A telescopic mast stands on this plate, which spans two side rails with inner faces 324 mm apart. From the mast's axis, the rails have M5 holes at 0 and ±55 mm fore and aft. The outer tube, 140 mm square, has M6 screw ports at ±63 mm both ways. Screws in the inner tube, at ±51 mm, must be reached from below.

The lift screw's bearing, 15 x 32 x 9 mm, sits flush with the top under a cover with M4 holes on a 62 mm circle. A gear motor hangs below on M5 screws at ±22 mm. Three 10 mm guide tubes stand at (-32, -32), (32, -32) and (-32, 32), with 14 mm cable bushes at (-46, -32), (32, -46) and (-46, 32). Lift thrust peaks at 800 N, and a 100 N push may act 883 mm up. Build rate: 20 a year.

The push governs, from front or rear: 100 N x 883 mm is 88 N m, half at each rail. I want windows of 56 x 100 mm on both sides of the mast, since they take out 0.35 kg. They leave strips 24 mm wide and 124 mm apart, loaded with 356 N each. Over 80 mm to the rail that makes 49 MPa in 12 mm of 6061.

The 12 mm also makes room for the bearing: a 9 mm seat over a 3 mm lip with a 27 mm hole. The 800 N thrust shears that lip at under 3 MPa. M5 threads, 14 mm deep, fit in the edges with 3.5 mm of metal on each side.

The outline, 324 x 148 mm, is laser-cut, the seat is bored on a mill and the ends are tapped in a jig. Access holes of 13 mm reach the inner tube's screws. The M6 holes are countersunk from below.

The model, in OpenSCAD:

```openscad
// Column plate.

$fn = 96;
eps = 0.01;

PITCH = 0.8;  // M5, ISO 261 coarse
CLEAR = 6.6;  // M6, ISO 273 medium
SINK = 2.24;  // ISO 10642 head, in diameters
EDGE = 0.5;  // lead-in on turned corners and bored seats
LIFT_BEARING = [15, 32, 9];
BOX_W = 340;
RAIL_T = 8;
COLUMN_PLATE_T = 12;
COLUMN_PLATE_W = 148;
COLUMN_PLATE_SCREWS = [-55, 0, 55];
COLUMN_PLATE_WINDOW = [56, 100];
COLUMN_PLATE_WINDOW_R = 12;
COLUMN_PLATE_WINDOW_X = 110;
OUTER_PORT = 63;
INNER_PORT = 51;
ACCESS_D = 13;
LIFT_SCREWS = 22;
COVER_HOLE = 27;
COVER_PCD = 62;
RISER_AT = 32;
RISER_D = 10;
RISERS = [[-RISER_AT, -RISER_AT], [RISER_AT, -RISER_AT], [-RISER_AT, RISER_AT]];  // drive, starters, cameras
CORD_FOOT = 14;
CORD_HOLE = 14;
CORD_SIDES = [180, 270, 180];  // the side of its tube on which a cord passes the column plate

function polar(r, angle) = [r * cos(angle), r * sin(angle)];
function ring_of(pcd, count, first = 0) =
    [for (k = [0 : count - 1]) polar(pcd / 2, first + 360 * k / count)];
function corners(half) = [for (x = [-half, half], y = [-half, half]) [x, y]];

COLUMN_PLATE_L = BOX_W - 2 * RAIL_T;
COLUMN_PLATE_THREAD = 14;
BEARING_COVER_SCREWS = ring_of(COVER_PCD, 4);
CORD_FEET = [for (i = [0 : len(RISERS) - 1]) RISERS[i] + polar(CORD_FOOT, CORD_SIDES[i])];
THROUGH = COLUMN_PLATE_T + eps;

// Children at each point, at height z.
module level(points, z) {
    for (p = points) translate([p[0], p[1], z]) children();
}

// A hole down from the origin.
module drill(d, depth) {
    translate([0, 0, -depth]) cylinder(d = d, h = depth + eps);
}

// A thread, and so many pitches of core hole under it.
module tap(d, depth, run_out = 3) {
    drill(d, depth);
    drill(d - PITCH, depth + run_out * PITCH);
}

module countersink(d, depth) {
    sink = (SINK * d - CLEAR) / 2;
    drill(CLEAR, depth);
    translate([0, 0, -sink])
        cylinder(r1 = CLEAR / 2, r2 = SINK * d / 2 + eps, h = sink + eps);
}

// A bearing's seat on the z axis, with a lead-in at its mouth.
module seat(d, depth) {
    drill(d, depth);
    translate([0, 0, -EDGE])
        cylinder(r1 = d / 2, r2 = d / 2 + EDGE + eps, h = EDGE + eps);
}

module outline() {
    difference() {
        square([COLUMN_PLATE_L, COLUMN_PLATE_W], center = true);
        for (s = [-1, 1])
            translate([s * COLUMN_PLATE_WINDOW_X, 0])
                offset(r = COLUMN_PLATE_WINDOW_R)
                    offset(delta = -COLUMN_PLATE_WINDOW_R)
                        square(COLUMN_PLATE_WINDOW, center = true);
    }
}

difference() {
    linear_extrude(height = COLUMN_PLATE_T) outline();

    level([[0, 0]], COLUMN_PLATE_T) {
        seat(LIFT_BEARING[1], LIFT_BEARING[2]);
        drill(COVER_HOLE, THROUGH);
    }
    level(corners(LIFT_SCREWS), COLUMN_PLATE_T) drill(5, THROUGH);
    level(BEARING_COVER_SCREWS, COLUMN_PLATE_T) drill(4, THROUGH);
    level(corners(INNER_PORT), COLUMN_PLATE_T) drill(ACCESS_D, THROUGH);  // reach the inner tube's screws
    level(RISERS, COLUMN_PLATE_T) drill(RISER_D + 0.2, THROUGH);
    level(CORD_FEET, COLUMN_PLATE_T) drill(CORD_HOLE, THROUGH);
    level(corners(OUTER_PORT), 0) mirror([0, 0, 1]) countersink(6, THROUGH);

    // edge screws
    for (s = [-1, 1], y = COLUMN_PLATE_SCREWS)
        translate([s * COLUMN_PLATE_L / 2, y, COLUMN_PLATE_T / 2])
            rotate([0, s * 90, 0])
                tap(5, COLUMN_PLATE_THREAD);
}
```
